Under the cradle plate of a welding positioner, a servo drives a table reducer. Join motor to reducer and keep the reducer's grease in.

Heights are measured down from the plate's underside, all on one axis. The reducer's round body, 110 mm across, projects to 19 mm, with an O-ring at 15. Twelve M6 screws on a 122 mm circle clamp the reducer to the plate and reach 11 mm below it; they must find their threads here. They resist 610 N m of torque and 400 N m of tipping. The motor's face belongs at 37 mm. It is 80 mm square, with a 70 mm pilot 3 mm high, and M6 × 16 screws on a 90 mm circle with 8 mm under their heads. The gear sleeve on its shaft is 30 mm across and runs in a 30 × 47 × 7 lip seal. Grease is filled with the motor fitted. Room: 138 mm across. 200 a year.

Everything is round and coaxial, so this is a turned cup, in 6061 to keep the swinging cradle light. Pilot, seal seat and bore have to share one axis, and turning gives that.

The cup is 134 mm across and 37 mm high. A 110 mm bore, 21 mm deep, takes the reducer's body with 2 mm of grease room behind it, and its wall seals on the O-ring. That leaves a 12 mm rim, with the M6 threads in its middle.

Those threads carry the joint. To resist 610 N m by friction at 0.15, each of twelve screws needs 610 / (12 × 0.15 × 0.061) = 5.6 kN; tipping adds about 1.1 kN. Over 11 mm of thread that is roughly 43 MPa in shear, fine for this alloy.

The floor is 16 mm thick. It holds the lip seal on the reducer's side and the motor's pilot on the other. The motor's threads are blind, so no grease escapes along them. An M10 × 1 filling hole lies 48 mm off the axis, just beside the motor.

The model, in FreeCAD:

```python
"""Turn cup."""

import math
import FreeCAD as App
import Part
from FreeCAD import Vector

M6_PITCH, M6_DRILL = 1, 5
DRILL_POINT = 140
LEAD = 0.8  # lead-in of seats and pilots


def ring(circle, count, start=0):
    return [(circle / 2 * math.cos(a), circle / 2 * math.sin(a)) for a in (math.radians(start + 360 * k / count) for k in range(count))]


# The cycloidal reducer
OUTER, FLANGE, PILOT, BACK = 133, 14, 110, 24
WALL, SLEEVE, SEAL = 16, 30, 47
CASE_SPOTS = ring(122, 12, 15)
GREASE_PLUG = 10  # grease goes in beside the motor, and out at the middle of the output
GREASE_ROOM = 2
SEAL_WIDTH = 7

# The servo motor
SERVO_FLANGE, SERVO_PILOT, SERVO_PILOT_HIGH = 80, 70, 3
SERVO_SPOTS = ring(90, 4, 45)

CRADLE_FLOOR = 5


def turned(profile):
    """A profile of (radius, height) turned about the z axis."""
    points = [Vector(radius, 0, height) for radius, height in profile]
    face = Part.Face(Part.makePolygon(points + points[:1]))
    return face.revolve(Vector(0, 0, 0), Vector(0, 0, 1), 360)


def drill_tip(radius):
    return radius / math.tan(math.radians(DRILL_POINT / 2))


def thread_depth(length, grip):
    """grip: from under the head to the tapped face"""
    return math.ceil(length - grip + 1.5 * M6_PITCH)


def tapped_hole(size, depth):
    core, floor = M6_DRILL / 2, depth + 2 * M6_PITCH
    return turned([(0, 0), (size / 2, 0), (size / 2, -depth), (core, -depth), (core, -floor), (0, -floor - drill_tip(core))])


def tapped(seat, depth, spots):
    """Blind threads for the screws."""
    hole = tapped_hole(6, depth)
    return [hole.transformed((seat * App.Placement(Vector(x, y, 0), App.Rotation())).toMatrix()) for x, y in spots]


def motor_seat():
    """The motor's threads are blind, so that no grease passes them."""
    seat = App.Placement(Vector(0, 0, 0), App.Rotation(Vector(1, 0, 0), 180))
    grease_inlet = Part.makeCylinder(GREASE_PLUG / 2, WALL, Vector(0, -(SERVO_FLANGE / 2 + 8), 0))
    return tapped(seat, thread_depth(16, 8), SERVO_SPOTS) + [grease_inlet]


def motor_holder(outer, pocket):
    """Carries a motor behind a cycloidal reducer; z = 0 is the motor's face."""
    top, seal, pilot = WALL + pocket, WALL - SEAL_WIDTH - 0.5, SERVO_PILOT_HIGH + 0.5
    body = turned([
        (SERVO_PILOT / 2 + LEAD, 0), (outer / 2 - LEAD, 0), (outer / 2, LEAD),
        (outer / 2, top - LEAD), (outer / 2 - LEAD, top),
        (PILOT / 2 + LEAD, top), (PILOT / 2, top - LEAD), (PILOT / 2, WALL),
        (SEAL / 2 + LEAD, WALL), (SEAL / 2, WALL - LEAD), (SEAL / 2, seal),
        (SLEEVE / 2 + 2.5, seal), (SLEEVE / 2 + 2.5, pilot),
        (SERVO_PILOT / 2, pilot), (SERVO_PILOT / 2, LEAD),
    ])
    return body.cut(motor_seat())


pocket = BACK + GREASE_ROOM - CRADLE_FLOOR
cup = motor_holder(OUTER + 1, pocket)
case_seat = App.Placement(Vector(0, 0, WALL + pocket), App.Rotation())
cup = cup.cut(tapped(case_seat, thread_depth(30, FLANGE + CRADLE_FLOOR), CASE_SPOTS))

result = cup
Part.show(result)
```
